- Supports one end of a mower's roof strip. One is welded to the upright front hoop, one to the rear hoop, which leans away by 14 degrees.
- Datum: the hoop's face and the machine's centreline.
- The roof lies on top, to within 1 mm of the ledge's welded edge. Its holes for M8 bolts are 21 mm from the hoop and 45 mm either side of the centreline; the bolts are 12 long, and the roof is 3 thick. The front bolts also hold the exhaust cowl's foot, 1.5 thick, on top of the roof.
- The roof's folded edges hang down 87 mm either side of the centreline.
- At the front, a hot exhaust stack stands 53 mm from the hoop's face and can sway by 13.
- Door struts push the roof up with 800 N in all, mostly at its rear end.
- 400 a year.

Even if one ledge took all 800 N, on a lever of 21 mm that is only 17 N m. Strength does not decide the thickness; the bolts do. An 8 mm plate gives M8 its full thread, so nobody has to hold a nut under the roof beside the exhaust. At the front, where the cowl's foot lies under the heads, the bolts reach 7.5 mm into it, which is still ample for 800 N.

The ledge is a flat piece of S355, laser-cut and tapped. It is 130 mm wide, which leaves 20 mm beyond each bolt and 22 to the roof's folded edges. It reaches 35 mm from the hoop. At full sway the hot stack comes to 53 - 13 = 40 mm from the hoop, and would touch a ledge of that depth. 35 mm leaves a gap of 5, and still 10 mm of steel beyond each hole. The free corners are rounded by 8.

The edge is cut square for both hoops. On the leaning one it leaves a gap of 8 × tan 14° = 2 mm at the top, which the weld fills. The roof ends only 1 mm from this edge, so no weld may stand proud on top. On the leaning hoop the filled gap is ground flush. On the upright one there is no gap, and a bead ground flush would be ground away, so that ledge is welded underneath only. Even all 17 N m, on the plate's 8 mm, pull at this weld with only 2.1 kN over its 130 mm.

The model, in CadQuery:

```python
"""Roof ledge."""

import cadquery as cq

ROOF_BOLT_X = 45
LEDGE_T = 8

result = (
    cq.Workplane("XY", origin=(0, 0, -LEDGE_T))  # its edge at y = 0 meets the hoop
    .box(2 * (ROOF_BOLT_X + 20), 35, LEDGE_T, centered=(True, False, False))
    .edges("|Z and >Y")
    .fillet(8)  # clears the swaying exhaust stack by 5
    .faces(">Z")
    .workplane(origin=(0, 0, 0))
    .pushPoints([(-ROOF_BOLT_X, 21), (ROOF_BOLT_X, 21)])
    .hole(8)
)
```
